On each rotor of a spraying drone a flat bar clamps the two blades, and it needs a smooth round cover. Heights count from the bar's underside; the blades swing just below that plane. The bar is 80 mm long with rounded ends, 37 mm wide and 8 mm thick, with a central boss 24 mm in diameter up to 15 mm. An M12 nut tightens on the boss. Two M6 cap screws with 10 mm heads stand on the bar, 30 mm either side of the axis, and must stay reachable with the cover on. It spins at up to 5,900 rpm in rain and spray. Yearly need: 240.

At 5,900 rpm balance and a sure hold matter more than strength. The 84 mm rim moves at 26 m/s, which stretches it by only about 0.7 MPa, so a 1.5 mm wall in PA12 is ample.

The dome clears the bar's ends by 0.5 mm and reaches 15 mm, level with the boss, so the nut still bears on metal. A ring inside fits round the boss with a 24.4 mm bore and stands on the bar; there the cover is bonded. Two 11 mm holes let the screw heads through, so the blades can be changed without breaking the bond.

Fourteen slots lighten the rim, evenly spaced so that they do not upset the balance. They stop 2 mm above the lower edge, which stays a closed hoop. All fourteen start 36 mm from the axis, which leaves a neck of 1.6 mm between each screw hole and the slots beside it. From 35 mm the neck would be only 0.65 mm, less than the 1 mm or so that sintering needs for a sure wall. Sintering forms slots and inner ring together, and the dyed part needs no paint that could chip.

CAD program (FreeCAD, mm):

```python
"""Hub cover. A slotted dome, bonded on the hub cap."""

import FreeCAD as App
import Part
from FreeCAD import Vector

FIT = 0.4  # glue gap on the diameter of a sintered seat
HUB_CAP_BAR = 8
HUB_CAP_T = 15
HUB_COVER_D, HUB_COVER_WALL, HUB_COVER_SLOTS = 84, 1.5, 14
PIVOT_X = 30


def turned(outside, inside):
    """A body of revolution about z. Both profiles are (diameter, z), from the bottom up."""
    points = [Vector(d / 2, 0, z) for d, z in [*outside, *reversed(inside)]]
    face = Part.Face(Part.makePolygon(points + points[:1]))
    return face.revolve(Vector(0, 0, 0), Vector(0, 0, 1), 360)


HUB_CAP_BOSS = 24

wall, shoulder, bore = HUB_COVER_WALL, HUB_CAP_T - 3, HUB_CAP_BOSS + FIT
cover = turned([(HUB_COVER_D, 0), (HUB_COVER_D, shoulder - 2), (HUB_COVER_D - 6, shoulder + 1), (bore + 12, HUB_CAP_T)],
               [(HUB_COVER_D - 2 * wall, 0), (HUB_COVER_D - 2 * wall, shoulder - 2.5), (HUB_COVER_D - 7, shoulder - 0.5), (bore + 6, HUB_CAP_T - wall), (bore + 6, HUB_CAP_BAR), (bore, HUB_CAP_BAR), (bore, HUB_CAP_T)])

# slots from 36 off the axis, which leaves 1.6 beside the screw holes
slot = Part.makeBox(8, 9, HUB_CAP_T, Vector(HUB_COVER_D / 2 - 6, -4.5, 2))
cuts = [slot.rotated(Vector(0, 0, 0), Vector(0, 0, 1), (i + 0.5) * 360 / HUB_COVER_SLOTS)
        for i in range(HUB_COVER_SLOTS)]
cuts += [Part.makeCylinder(5.5, HUB_CAP_T, Vector(x, 0, 0)) for x in (-PIVOT_X, PIVOT_X)]

result = cover.cut(cuts).removeSplitter()
Part.show(result)
```
